At each side of a wheelchair's folding backrest this part joins the backrest to its hinge and sets how far it swings, 96 degrees. From the hinge axis: the backrest's cross beam, a 30 mm square aluminium tube, is centred on it and ends at the part's inner face. A flanged bush, 17 mm outside, 9 mm long and with a 23 mm flange, goes in from the outer face. Two fixed steel dowels of 10 mm stand opposite each other 20 mm from the axis, and reach 5.5 mm past the outer face's plane. On the left an M10 × 1 latch plunger sits 48 mm out, at an angle still open. The rider leans back with 400 N, 200 mm up: 40 N m a side. 4,000 a year are needed.

The dowels and the beam compete for the same place: the beam's corners reach 20 mm from the axis, and the dowels run at 20 mm. Slots right through would cut into the weld. So the plate is 12 mm thick and the slots are blind, 6.5 mm deep. Behind them 5.5 mm is left, and the beam can be welded all round.

The two dowels share the stop: 40 N m / (2 × 20 mm) = 1,000 N each. On 10 × 5.5 mm of slot end that is 18 MPa. The weld close by takes the T6 temper out of the 6061 and leaves a yield strength of about 110 MPa, so that is still easy. The slots are 10.8 mm wide, so the dowels run free.

The latch hole lies midway between the slots. That makes the plate symmetrical, and one piece serves both sides. The outline, 30 mm round the hinge and 11 mm round the latch, is laser-cut. The slots are milled, and the holes finished in a jig after welding, which would pull them out of line.

CAD program (build123d, mm):

```python
"""Back sector. The dowels run in the slots of its outer face, whose ends are the backrest's stops."""

import math
from build123d import *

def polar(radius, angle, about=(0, 0)):
    return about[0] + radius * math.cos(math.radians(angle)), about[1] + radius * math.sin(math.radians(angle))


HINGE_D = 15
STOP_D = 10
STOP_R = 20
LATCH_R = 48
BACK_RANGE = 96
SECTOR_T, SECTOR_SLOT = 12, (STOP_D + 0.8, 6.5)  # the stop slots are blind, so that the beam is welded all round
DOWN = (0, 0, -1)


def belt(circles):
    """The face that a belt round circles (x, y, radius), listed anticlockwise, encloses."""
    runs, edges = [], []
    for a, b in zip(circles, circles[1:] + circles[:1]):
        angle = math.degrees(math.atan2(b[1] - a[1], b[0] - a[0]) - math.acos((a[2] - b[2]) / math.dist(a[:2], b[:2])))
        runs.append((angle, polar(a[2], angle, a), polar(b[2], angle, b)))
    for k, (angle, start, end) in enumerate(runs):
        before, c = runs[k - 1], circles[k]
        if c[2]:
            edges.append(Edge.make_three_point_arc(before[2], polar(c[2], before[0] + (angle - before[0]) % 360 / 2, c), start))
        edges.append(Edge.make_line(start, end))
    return Face(Wire(edges))


def plate(face, t, holes=(), windows=()):
    """A flat piece with round holes (x, y, diameter) and other windows."""
    with BuildPart() as part:
        with BuildSketch():
            add(face)
            for x, y, d in holes:
                with Locations((x, y)):
                    Circle(d / 2, mode=Mode.SUBTRACT)
            for window in windows:
                add(window, mode=Mode.SUBTRACT)
        extrude(amount=t)
    return part.part


def sector_slots(width):
    """x points to the latch. Each slot is a degree short at both ends, for the play of its dowel."""
    with BuildSketch() as slots:
        for middle in (90, 270):
            SlotArc(Edge.make_three_point_arc(*(polar(STOP_R, middle + k * (BACK_RANGE / 2 - 1)) for k in (-1, 0, 1))), width)
    return slots.sketch


width, depth = SECTOR_SLOT
with BuildPart() as sector_plate:
    add(plate(belt([(0, 0, 30), (LATCH_R, 0, 11)]), SECTOR_T, [(0, 0, HINGE_D + 2), (LATCH_R, 0, 10)]))
    extrude(Pos(0, 0, SECTOR_T) * sector_slots(width), amount=depth, dir=DOWN, mode=Mode.SUBTRACT)

result = sector_plate.part
```
